A robot's forearm is a bowed casting with an open wire channel on its outside and a drive at its end. This part covers both. Datum: roll axis Z; the drive's axis lies along X at z = 179.
- The casting's outer face runs through (x, z) = (-8, 80.5), (-39, 87.5), (-65.5, 110.5), (-80, 138), (-87, 168). Its channel is 10 wide, at y = 0. Its hub is 45 across; at x < -8 a rebate takes it down to 41 across, from z = 77 up to that outer face.
- M2 threads in the casting: along X from x = -82 at y = ±9.5, z = 148; along Z from z = 89.5 at x = -41, y = ±11.
- Drive: it sits in a barrel 45 across, which ends at x = -87; behind that the drive's housing is 39.8 across. Its rear face at x = -98.8 has M2 threads 17.5 from its axis, at both sides and at the top. A circuit board lies on that face, with notches 6 wide at the threads; its connectors reach x = -102.
- The board must carry no load from the cover.
- Knocks and hand grip only. 300 a year.

One piece covers bow and drive, so no seam crosses the wires. Screw holes in two directions, a deep cup and a curved lid would make a costly mould, and at 300 a year I print it in PA12.

The cup over the drive is 45 outside with a 2 mm wall. Its end is at x = -105, which leaves 1 mm over the connectors. Three posts, 5.4 wide, pass through the board's notches with 0.3 to each side and stand on the metal face, so a knock goes into the drive's housing and not into the board. The cup itself stays 0.3 clear of the barrel.

Along the bow the cover is hollow only over the channel, as a lid about 2 thick. To both sides it stays solid, and there the four other screws clamp it to the casting. Its two tips lie free beside the hub with a gap of 0.3. All seven heads are sunk in 4.2 counterbores.

CAD program (CadQuery, mm):

```python
"""Forearm cover."""

import math
import cadquery as cq

J3_SEAM = 35  # from the J4 axis; the J5 seam lies as far from the J6 axis
J4_SEAM = 62  # from the J3 axis; the J6 seam lies as far from the J5 axis
FOREARM = 179  # J3 to J5
SEAM = 0.5  # running gap between two links
CLEAR = {2: 2.4}
COUNTERBORE = {2: 4.2}


def circle(pcd, n, start=0.0):
    """n places on a bolt circle."""
    return [(pcd / 2 * math.cos(a), pcd / 2 * math.sin(a)) for a in (math.radians(start + 360 * k / n) for k in range(n))]


def pair(x, y):
    return [(-x, y), (x, y)]


SEAT = 12  # length of the H7 seat behind a link's lip
BOARD_Z = 63.8  # of the encoder's board, from the J5 seam
HEAD_POST_R, HEAD_POST_WIDE = 17.5, 5.4
HEAD_POST_WAYS = (0, 180, 270)  # of the cover over J5; they pass the board, and stand on the encoder housing
HEAD_SCREWS = [circle(2 * HEAD_POST_R, 1, angle)[0] for angle in HEAD_POST_WAYS]

ELBOW_D = 45
CAP_WALL, CAP_GAP, CAP_M = 2, 0.3, 2
CAP_SCREW_GRIP = 4  # the cover's share of a short screw
FLANGE_THICK = 4
COLLAR_Z = J4_SEAM + SEAM + FLANGE_THICK

BOW_TOP, BOW_CENTRE, BOW_RADIUS, BOW_TAPER = 92, -8, 59, 5.6
BOW_EDGE, BOW_CROWN, BOW_BLEND = 6, 3.4, 7
BOW_UNDER, BOW_REBATE = 77.5, 41
BOW_CENTRE_Z = BOW_TOP + BOW_RADIUS
BOW_PARTING = [(-87, 168), (-80, 138), (-65.5, 110.5), (-39, 87.5), (BOW_CENTRE, 80.5)]
BOW_OUTSIDE = [(-101, 168), (-92, 145), (-76, 112.5), (-50, 86.5), (BOW_CENTRE, BOW_UNDER)]
HEAD_END = -105  # of the cover over J5
HEAD_EDGE = 4.5
CHANNEL_WIDE, CHANNEL_END = 10, 155  # the wires' way

STRIP_HOLES = pair(9.5, 148)
STRIP_SEAT, STRIP_TIP = -86.5, -77
UNDER_HOLES = [(-41, -11), (-41, 11)]
UNDER_SEAT, UNDER_TIP = 84.7, 93.5

FOREARM_SEAT = cq.Plane(origin=(-J3_SEAM, 0, FOREARM), xDir=(0, 1, 0), normal=(-1, 0, 0))


def holes(plane, spots, d, z0, z1):
    """Cylinders along the plane's normal, from z0 to z1."""
    return cq.Workplane(plane).workplane(offset=z0).pushPoints(spots).circle(d / 2).extrude(z1 - z0)


def forearm_skin():
    """Forearm and cover as one solid: a bow that widens toward its hub, and the barrel of J5."""
    r, taper, inside = ELBOW_D / 2, math.radians(BOW_TAPER), BOW_CENTRE - BOW_RADIUS
    x, y = -r * math.sin(taper), r * math.cos(taper)
    end = y - (x - HEAD_END) * math.tan(taper)
    middle = BOW_RADIUS * math.sqrt(0.5)

    side = (
        cq.Workplane("XZ")
        .spline(BOW_OUTSIDE, tangents=[(0.33, -0.94), (1, 0)])
        .lineTo(2 * r, BOW_UNDER)
        .lineTo(2 * r, BOW_TOP)
        .lineTo(BOW_CENTRE, BOW_TOP)
        .threePointArc((BOW_CENTRE - middle, BOW_CENTRE_Z - middle), (inside, BOW_CENTRE_Z))
        .lineTo(inside, FOREARM)
        .lineTo(BOW_OUTSIDE[0][0], FOREARM)
        .close()
        .extrude(2 * r, both=True)
    )
    skin = (
        cq.Workplane("XY", origin=(0, 0, COLLAR_Z))
        .moveTo(x, -y)
        .threePointArc((r, 0), (x, y))
        .lineTo(HEAD_END, end)
        .lineTo(HEAD_END, -end)
        .close()
        .extrude(FOREARM)
        .intersect(side)
    )
    skin = skin.faces("%CYLINDER").faces("<X").edges("not |Y").fillet(BOW_EDGE)
    skin = skin.faces("%EXTRUSION").edges("not |Y").fillet(BOW_CROWN)

    barrel = (
        cq.Workplane("YZ", origin=(HEAD_END, 0, FOREARM))
        .circle(r)
        .extrude(-J3_SEAM - HEAD_END)
        .edges("<X")
        .fillet(HEAD_EDGE)
    )
    # the seam between bow and barrel
    seam = cq.selectors.BoxSelector((-104, -20, FOREARM - r - 0.5), (-60, 20, 170), boundingbox=True)
    skin = skin.union(barrel).edges(seam).fillet(BOW_BLEND)
    return skin.union(holes("XY", [(0, 0)], ELBOW_D, COLLAR_Z, BOW_UNDER + BOW_CROWN + 1))


def cover_zone(gap):
    """All that lies on the cover's side of the parting. Its two tips lie free in a rebate round the hub; its head stands on its posts, clear of the barrel."""
    far, low, high = HEAD_END - 20, BOW_UNDER - 0.5 + gap, FOREARM + ELBOW_D
    zone = (
        cq.Workplane("XZ")
        .spline(BOW_PARTING, tangents=[(0.16, -0.99), (1, 0)])
        .lineTo(BOW_CENTRE, low)
        .lineTo(far, low)
        .lineTo(far, high)
        .lineTo(BOW_PARTING[0][0], high)
        .close()
        .extrude(ELBOW_D, both=True)
    )

    above = cq.Workplane("XY", origin=(far, 0, CHANNEL_END)).box(300, 200, 100, centered=(True, True, False))
    head = zone.intersect(above)
    zone = zone.cut(above).union(head.translate((-gap, 0, 0)))

    beside = cq.Workplane("XY", origin=(-ELBOW_D / 2 - CAP_WALL, 0, 0)).box(100, 200, 300, centered=(False, True, False))
    tips = zone.intersect(beside)
    zone = zone.cut(tips.cut(tips.translate((0, 0, -gap))))

    return (
        zone
        .cut(holes("XY", [(0, 0)], BOW_REBATE + 2 * gap, COLLAR_Z, BOW_TOP))
        .cut(cq.Workplane("XY", origin=(BOW_CENTRE, 0, BOW_UNDER)).box(2 * gap, 2 * ELBOW_D, 10))
    )


stand, end = BOARD_Z, -HEAD_END - J3_SEAM
head = (
    holes(FOREARM_SEAT, [(0, 0)], ELBOW_D - 2 * CAP_WALL, SEAT, end - CAP_WALL)
    .edges("<X")
    .fillet(HEAD_EDGE - CAP_WALL)
)
for angle in HEAD_POST_WAYS:
    post = (
        cq.Workplane(FOREARM_SEAT)
        .workplane(offset=stand)
        .polarArray(HEAD_POST_R - HEAD_POST_WIDE / 2 + 15, angle, 360, 1)
        .slot2D(30, HEAD_POST_WIDE)
        .extrude(end - stand)
    )
    head = head.cut(post)

# the lid of the wires' channel
lid = [(x + CAP_WALL * a, z + CAP_WALL * b) for (x, z), (a, b) in zip(BOW_OUTSIDE, ((0.9, 0.3), (0.9, 0.4), (0.8, 0.6), (0.5, 0.9)))]
channel = (
    cq.Workplane("XZ")
    .spline(lid)
    .lineTo(lid[-1][0], lid[0][1])
    .close()
    .extrude(CHANNEL_WIDE / 2, both=True)
)
hollow = head.union(channel)

cover = (
    forearm_skin()
    .intersect(cover_zone(CAP_GAP))
    .cut(hollow)
    .cut(holes(FOREARM_SEAT, HEAD_SCREWS, CLEAR[CAP_M], stand, end))
    .cut(holes(FOREARM_SEAT, HEAD_SCREWS, COUNTERBORE[CAP_M], stand + CAP_SCREW_GRIP, end))
    .cut(holes("YZ", STRIP_HOLES, CLEAR[CAP_M], HEAD_END, STRIP_TIP))
    .cut(holes("YZ", STRIP_HOLES, COUNTERBORE[CAP_M], HEAD_END, STRIP_SEAT))
    .cut(holes("XY", UNDER_HOLES, CLEAR[CAP_M], COLLAR_Z, UNDER_TIP))
    .cut(holes("XY", UNDER_HOLES, COUNTERBORE[CAP_M], COLLAR_Z, UNDER_SEAT))
)

result = cover
```
